- Moves air down through a cooling fan with an inlet of 70 mm.
- Datum: the motor's mounting face, on the axis.
- Motor rotor: a steel cup 32 mm across, rim at 2.3 mm, top at 10.4 mm, with three 3 mm holes at radius 9 in its top, which is 0.8 mm thick. The stator inside stands still and reaches up to 9.2 mm.
- Well round the blades: radius 38.7 mm at the datum, 38.9 mm at 13 mm up, where the inlet ring begins.
- Below the blades: screw heads at radius 22.5 reach up to 1.8 mm.
- A 33 mm label goes on the hub afterwards.
- 3,000 rpm without a stop, counter-clockwise seen from the inlet; 2 W motor, so 2 / 314 = 6.4 mN·m at most. Balance grade G6.3.
- Air up to 55 °C; any plastic must be V-0.
- Two a card, 20,000 a year.

Continuous running beside a warm motor calls for a stiff plastic that does not creep much, so I mould it in PBT-GF30 V0. The diameter is 74.8 mm, which leaves 1.3 to 1.5 mm to the well.

There are nine blades, one every 40°. Each spans about 30° at the root and less further out, so no blade covers the next and the mould opens straight along the axis. Measured along the axis, the blades are 1.6 mm thick in the middle and 0.9 mm at the edges. They pass over the screw heads with about 0.8 mm to spare.

A full press fit on the cup would depend on a perfectly round bore. Nine narrow ribs, 0.08 mm tight on the diameter, centre the hub instead, and glue fills the space between them. Three pegs enter the cup's holes and carry the torque if the glue lets go. A groove 0.5 mm deep in the hub's top takes balancing putty, and the label hides it.

CAD program (CadQuery, mm):

```python
"""Impeller."""

import math

import cadquery as cq

CUP_D, CUP_TOP, CUP_GRIP, DRIVE_R, DRIVE_D = 32, 10.4, 0.08, 9, 3
BALANCE_R, BALANCE_W, BALANCE_DEEP = 13, 3, 0.5
HUB_D = 35
HUB_LOW = 2.3
HUB_TOP = 11.8
BLADES, TIP_R, LEAD_Z, TRAIL_Z, CAMBER, BLADE_T, BLADE_EDGE = 9, 37.4, 10.6, 3.1, 0.9, 1.6, 0.9
BLADE_ROWS = [(16, 0, 30), (24, 8, 26), (32, 19, 24), (40, 31, 23)]  # radius, sweep of the leading edge, chord in degrees


def blade(under=False):
    """One blade, lofted through cambered sections; or the room under its camber line, which the mould's core fills."""
    sections = []
    for radius, sweep, chord in BLADE_ROWS:
        lead, trail = [
            cq.Vector(radius * math.cos(math.radians(angle)), radius * math.sin(math.radians(angle)), 0)
            for angle in (sweep, sweep - chord)
        ]
        run = trail - lead
        length = run.Length

        def line(side):
            return [
                (0, LEAD_Z + side * BLADE_EDGE),
                (length / 2, (LEAD_Z + TRAIL_Z) / 2 + CAMBER + side * BLADE_T),
                (length, TRAIL_Z + side * BLADE_EDGE),
            ]

        back = line(0 if under else 0.5)
        section = (
            cq.Workplane(cq.Plane(lead, run, run.cross(cq.Vector(0, 0, 1))))
            .moveTo(*back[0])
            .threePointArc(back[1], back[2])
        )
        if under:
            section = section.polyline(
                [(length + 0.3, TRAIL_Z - 0.3), (length + 0.4, 1), (-0.8, 1), (-0.3, LEAD_Z)],
                includeCurrent=True,
            )
        else:
            face = line(-0.5)
            section = section.lineTo(*face[2]).threePointArc(face[1], face[0])
        sections.append(section.close().val())
    return cq.Workplane(obj=cq.Solid.makeLoft(sections))


def ring(part, count):
    """Copies of a part, evenly turned about the axis."""
    shape = part.val()
    return cq.Workplane("XY").polarArray(0, 0, 360, count).eachpoint(lambda loc: shape.moved(loc))


impeller = (
    cq.Workplane("XY", origin=(0, 0, HUB_LOW))
    .circle(HUB_D / 2)
    .extrude(HUB_TOP - HUB_LOW, taper=0.6)
    .faces(">Z")
    .edges()
    .fillet(0.8)
)

# under the blades the hub is drafted the other way
core = cq.Workplane(obj=cq.Solid.makeCone(HUB_D / 2 - 0.3, HUB_D / 2 - 0.15, HUB_TOP))
impeller = impeller.cut(ring(blade(under=True).cut(core), BLADES))

impeller = impeller.union(ring(blade(), BLADES))
impeller = impeller.intersect(cq.Workplane("XY").circle(TIP_R).extrude(HUB_TOP + 1))

# nine ribs are pressed on the rotor's cup and centre the hub, with glue between them
rib = cq.Workplane("XY", origin=((CUP_D - CUP_GRIP) / 2, 0, HUB_LOW + 1)).box(
    1, 1.5, CUP_TOP, centered=(False, True, False)
)
cup = cq.Workplane(obj=cq.Solid.makeCone(CUP_D / 2 + 0.2, CUP_D / 2 + 0.1, CUP_TOP)).cut(ring(rib, BLADES))
impeller = impeller.cut(cup)

# drive pegs
peg = cq.Workplane(
    obj=cq.Solid.makeCone(DRIVE_D / 2 - 0.5, DRIVE_D / 2 - 0.1, 1, pnt=cq.Vector(DRIVE_R, 0, CUP_TOP - 1))
)
impeller = impeller.union(ring(peg, 3))

# a groove under the label for balancing putty
groove = (
    cq.Workplane("XY", origin=(0, 0, HUB_TOP))
    .circle(BALANCE_R + BALANCE_W / 2)
    .circle(BALANCE_R - BALANCE_W / 2)
    .extrude(-BALANCE_DEEP)
)
result = impeller.cut(groove)
```
